A rotary microplate store needs a fixed floor under its carrier, which turns 1.5 mm above it with 365 N of weight and up to 10.5 N m of tilt. From the rotor axis, the floor rests on a frame with six M5 threads on a 356 mm circle, first at 45°, and on M6 posts at (±160, ±177). It locates a 49.96 mm bearing hub on the axis (six M3 threads on 43.5 mm), a NEMA 17 motor at (-139.3, 139.3) with a hood on M4 screws, a 34 mm solenoid at (141, -50) with a 4 mm plunger and O-ring, and M8 x 1 sensors at (-150, -20) and (-140, 30). Plates of 85.5 x 127.8 mm rise at (72, -50). A 400 x 386 mm guard stands on M4 screws at (±182.5, -165.5), (±182.5, 175.5) and (±192.5, -185.5); its 5 mm front door hangs past the floor between x = ±185. The guard switch's 3.2 mm cable goes down through the floor at (-185, -140) and bends toward the frame underneath. Spills and ethanol reach it; 150 a year.

Almost everything here is a hole in one flat plate, so I cut it from 10 mm 6061 aluminium, mill the few seats, drill and anodise. Ten millimetres also gives the M8 x 1 sensors ten turns of thread.

With 1.5 mm under the carrier no screw head may stand up, so frame, post, hub, motor and solenoid screws are all countersunk from above.

The hub enters a recess 50 mm across and 2 mm deep in the underside, round a 33 mm bore. The solenoid sits in a 36 mm seat, 3 mm deep. A 7.6 mm pocket goes 1.3 mm further for the O-ring, which keeps spills off the coil.

The hatch is 89 x 132 mm, about 2 mm clear of a plate on each side. It passes 2.5 mm from the hub's recess. The front edge steps back 7 mm, which leaves the door 2 mm.

CAD program (FreeCAD, mm):

```python
"""Deck."""

import math

import FreeCAD as App
import Part
from FreeCAD import Vector

CLEAR = {3: 3.4, 4: 4.5, 5: 5.5, 6: 6.6}
SINK = 2.24  # a countersunk head, in screw diameters
HATCH = (89, 132)
STATION = (72, -50)  # the transfer position
POST_X = 160
POST_Y = 177
OVERHANG_R = 185
OVERHANG_RIM = 14
GUARD_W, GUARD_L, DECK_T = 400, 386, 10
POSTS = [(x, y) for x in (-POST_X, POST_X) for y in (-POST_Y, POST_Y)]
MODULE = 2
PINION_Z = 17
CARRIER_Z = 180
DRIVE_ANGLE, DRIVE_R = 135, MODULE * (CARRIER_Z + PINION_Z) / 2
MOTOR_PITCH = 31
MOTOR_PILOT = 22
HOOD_EAR = 32
HUB_D = 50
HUB_BORE = 33
HUB_CIRCLE = 43.5
HUB_PILOT = 2
SENSOR_D = 8
INDEX_AT = (-150, -20)
TAPPET_X = 69
SOLENOID_D = 34
SOLENOID_PITCH = 20
SOLENOID_PIN = 4
SOLENOID_ROOM = SOLENOID_D + 2
SOLENOID_SEAT = 3
SEAL_GROOVE = (7.6, 1.3)
SOLENOID_AT = (STATION[0] + TAPPET_X, STATION[1])
SIGHT = (68, 20)
PANE = 5
JAMB = 15
BLOCK = 25
GX, GY = GUARD_W / 2, GUARD_L / 2
BLOCK_X, BLOCK_YS = GX - PANE - BLOCK / 2, (JAMB + BLOCK / 2 - GY, GY - PANE - BLOCK / 2)
BLOCKS = [(x, y) for x in (-BLOCK_X, BLOCK_X) for y in BLOCK_YS]
JAMBS = [(x, JAMB / 2 - GY) for x in (JAMB / 2 - GX, GX - JAMB / 2)]
CORD_HOLE = (-185, -140)
UP, DOWN = Vector(0, 0, 1), Vector(0, 0, -1)


def polar(r, angle):
    return r * math.cos(math.radians(angle)), r * math.sin(math.radians(angle))


def circle_of(d, count, start=0):
    return [polar(d / 2, start + 360 * k / count) for k in range(count)]


def square_of(pitch):
    return [(i * pitch / 2, j * pitch / 2) for i in (-1, 1) for j in (-1, 1)]


def moved(place, points):
    places = [place.multVec(Vector(x, y, 0)) for x, y in points]
    return [(p.x, p.y) for p in places]


DRIVE = App.Placement(Vector(*polar(DRIVE_R, DRIVE_ANGLE), 0),
                      App.Rotation(UP, DRIVE_ANGLE + 180))  # its +x looks at the rotor's axis
DRIVE_SCREWS = moved(DRIVE, square_of(MOTOR_PITCH))
HOOD_SCREWS = [(-8, -HOOD_EAR), (-8, HOOD_EAR)]
DECK_SCREWS = circle_of(2 * OVERHANG_R - OVERHANG_RIM, 6, 45)
HUB_SCREWS = circle_of(HUB_CIRCLE, 6)
SOLENOID_SCREWS = [(0, -SOLENOID_PITCH / 2), (0, SOLENOID_PITCH / 2)]
DECK_EYES = [INDEX_AT, (-STATION[0] - SIGHT[0], -STATION[1] - SIGHT[1])]


def drill(shape, d, points):
    """Holes right through the deck."""
    return shape.cut([Part.makeCylinder(d / 2, DECK_T + 2, Vector(x, y, -1)) for x, y in points])


def countersink(shape, m, points, z, way):
    """Through holes with a 90 degree sink at height z; way is the direction that the screws go in."""
    r = SINK * m / 2
    shape = drill(shape, CLEAR[m], points)
    return shape.cut([Part.makeCone(r, 0, r, Vector(x, y, z), way) for x, y in points])


deck = Part.makeBox(GUARD_W, GUARD_L, DECK_T, Vector(-GX, -GY, 0))

notch = GX - JAMB
gap = Part.makeBox(2 * notch, PANE + 2, DECK_T, Vector(-notch, -GY, 0))
gap = gap.makeFillet(3, [e for e in gap.Edges
                         if e.BoundBox.ZLength > DECK_T / 2 and e.CenterOfMass.y > 1 - GY])
deck = deck.cut(gap)

hatch = Part.makeBox(HATCH[0], HATCH[1], DECK_T,
                     Vector(STATION[0] - HATCH[0] / 2, STATION[1] - HATCH[1] / 2, 0))
hatch = hatch.makeFillet(6.5, [e for e in hatch.Edges if e.BoundBox.ZLength > DECK_T / 2])
deck = deck.cut(hatch)
deck = drill(deck, HUB_BORE, [(0, 0)])

solenoid = moved(App.Placement(Vector(*SOLENOID_AT, 0), App.Rotation()), SOLENOID_SCREWS)
for m, points in ((6, POSTS), (5, DECK_SCREWS), (3, HUB_SCREWS + DRIVE_SCREWS + solenoid)):
    deck = countersink(deck, m, points, DECK_T, DOWN)
deck = countersink(deck, 6, [CORD_HOLE], 0, UP)

for d, points in ((CLEAR[4], BLOCKS + JAMBS), (4, moved(DRIVE, HOOD_SCREWS)), (SENSOR_D, DECK_EYES),
                  (SOLENOID_PIN + 0.3, [SOLENOID_AT]), (MOTOR_PILOT + 0.1, moved(DRIVE, [(0, 0)]))):
    deck = drill(deck, d, points)

# pockets in the underside
for d, at, depth in ((HUB_D, (0, 0), HUB_PILOT), (SOLENOID_ROOM, SOLENOID_AT, SOLENOID_SEAT),
                     (SEAL_GROOVE[0], SOLENOID_AT, SOLENOID_SEAT + SEAL_GROOVE[1])):
    deck = deck.cut(Part.makeCylinder(d / 2, depth, Vector(*at, 0)))

result = deck.removeSplitter()
Part.show(result)
```
